A small part is wanted to hold the two halves of a toy's cell holder together at its sides.

1. At each of four places a round peg, 3.2 mm across and 2.7 mm long, stands on a flat boss 6 mm across. The seam between the holder's halves splits peg and boss lengthwise.
2. The peg has a groove along each side of its seam, 0.6 mm wide and 0.4 deep.
3. The part goes on over the peg's end, pushed by a child's thumb, without glue, and must stay on for years.
4. Spring contacts inside push the halves apart with less than 2 N in all.
5. It should not catch fingers or clothes.
6. Four per toy: 400,000 a year.

A ring over the split peg holds both halves at once, so this is a collar, 5.8 mm across and 2.2 mm long. Its outer edge is bevelled so that nothing catches.

The load is tiny. What matters is the lasting strain of a press fit in a thin ring. The hole is 3.3 mm, clear of the peg, and only four ribs reach in to 3.0 mm. They are 0.8 mm long and sit at the end that meets the boss. They crush on the peg before the 1.25 mm wall there is overstretched, and that makes up for the moulding scatter too.

Two small keys in the hole run in the peg's grooves. They turn the collar so that two ribs bear on each half, and none can land on the seam. ABS crushes cleanly and keeps its grip. The collar is moulded lying flat in one half of the tool, under a plain lid.

CAD program (FreeCAD, mm):

```python
"""Holder collar."""

import FreeCAD as App
import Part
from FreeCAD import Vector

SLIP = 0.1  # play of the hole over the peg, and of the keys in the peg's grooves
GRIP = 0.2  # a peg crushes the ribs in its hole: 0.1 to 0.3 within the mouldings' scatter, while the hole's wall stays clear of it
CRUSH_RIB = 0.3
POST_RIB_L, SEAM_SLOT, KEYWAY = 0.8, 0.6, 0.4  # on a post in two halves: the ribs' length, and the width and depth of the grooves in its seam
SIDE_PEG_D = 3.2
SIDE_COLLAR_L = 2.2


def socket(d, length):
    """Hole for a round peg, with four ribs that give way before the wall is overstrained."""
    hole = Part.makeCylinder((d + SLIP) / 2, length)
    core = Part.makeCylinder((d - GRIP) / 2, length)
    rib = Part.makeBox(d / 2, CRUSH_RIB, length, Vector(d / 4, -CRUSH_RIB / 2, 0)).cut(core)
    return hole.cut([rib.rotated(Vector(0, 0, 0), Vector(0, 0, 1), angle) for angle in (0, 90, 180, 270)])


def keyways(d, length, play=0.0):
    """The two grooves in the seam of a post in two halves, along the first axis; less some play, the keys that lie in them."""
    depth, width = 2 * KEYWAY - play, SEAM_SLOT - play
    return [Part.makeBox(depth, width, length, Vector(x - depth / 2, -width / 2, 0)) for x in (-d / 2, d / 2)]


def post_hole(d, height):
    """A hole along z that holds the two halves of a post together: two short ribs crush on each half, at some 20 N each. Keys in the seam clock it."""
    ribbed = socket(d, POST_RIB_L).rotated(Vector(0, 0, 0), Vector(0, 0, 1), 45)
    keyed = ribbed.cut(keyways(d, POST_RIB_L, SLIP))
    plain = Part.makeCylinder((d + SLIP) / 2, height - POST_RIB_L, Vector(0, 0, POST_RIB_L))
    return keyed.fuse(plain)


collar = Part.makeCone(2.9, 2.8, SIDE_COLLAR_L - 0.5)
collar = collar.fuse(Part.makeCone(2.8, 2.4, 0.5, Vector(0, 0, SIDE_COLLAR_L - 0.5)))
collar = collar.cut(post_hole(SIDE_PEG_D, SIDE_COLLAR_L))

result = collar.removeSplitter()
Part.show(result)
```
